Background: the cable of a pipe crawler plugs in at the tail, and the recovery eye is screwed in above it. This plate covers the tail and carries the cable's socket. Heights are from the hull's lower edge, on the centreline.

Requirements:
- Hull face 71 mm wide, 72 with its side sheets, and 93 high. The lid seats on its top edge and overhangs it by 3 mm.
- Socket at 48 mm: M12 stem, sealed by an O-ring under its 20 mm hexagon. Its nut, 17 across flats, needs the hull's 22 mm hole behind the plate. An O-ring of 24 bore lies in the hull round that hole.
- Eye bolt M8 at 82 mm, threaded into the hull, with a bonded seal under its collar and an O-ring of 14 bore in the hull. It takes 1000 N, straight back.
- The hull's end wall is 8 mm thick; side walls of 9.5 mm or more run forward from its edges.
- 5 m of water. 20 a year.

Inside the hull, the socket's nut would be hard to reach. So a separate 3 mm plate of 6061-T6 carries the socket and goes on complete with it. The plate is flat, laser-cut and deburred, since both faces seal.

The socket's hole is 12.3 mm. Water at 0.05 MPa presses on the 24 mm circle inside the ring with only 23 N. The eye bolt passes through an 8.5 mm hole and pulls on the hull's thread, so the 1000 N never bends this plate. The bolt's collar only clamps it.

Six M3 screws keep the plate down on its rings. They sit 31.5 mm either side of the middle, at 8, 46 and 84 mm. There they run into the side walls. In the 8 mm end wall, the drill for a 7 mm thread would break through into the dry room. The plate is 92.8 mm high and leaves the lid 0.2 mm to seat on the hull.

The part in OpenSCAD (millimetres):

```openscad
// Tail plate. Here y is the height over the ground the wheels stand on: the hull's lower edge is at y = 46.

$fn = 96;

WIDTH = 72;
BELLY_Z = 46;
RIM_Z = 139;
PLATE_T = 3;
SCREW_X = 31.5;
TAIL_SCREW_Z = [54, 92, 130];
CLEAR_3 = 3.4;  // clearance holes
CLEAR_8 = 8.5;
BULKHEAD_Z = 94;
BULKHEAD_STEM = 12;
TOW_Z = 128;
TAIL_SCREWS = [for (s = [1, -1], z = TAIL_SCREW_Z) [s * SCREW_X, z]];
low = BELLY_Z;
high = RIM_Z - 0.2;
holes = [
    [CLEAR_3, TAIL_SCREWS],
    [BULKHEAD_STEM + 0.3, [[0, BULKHEAD_Z]]],
    [CLEAR_8, [[0, TOW_Z]]]
];
corner = 0.5;

module outline() {
    translate([0, (low + high) / 2])
        offset(r = corner)
            square([WIDTH - 2 * corner, high - low - 2 * corner], center = true);
}

linear_extrude(height = PLATE_T)
    difference() {
        outline();
        for (hole = holes, place = hole[1])
            translate(place)
                circle(d = hole[0]);
    }
```
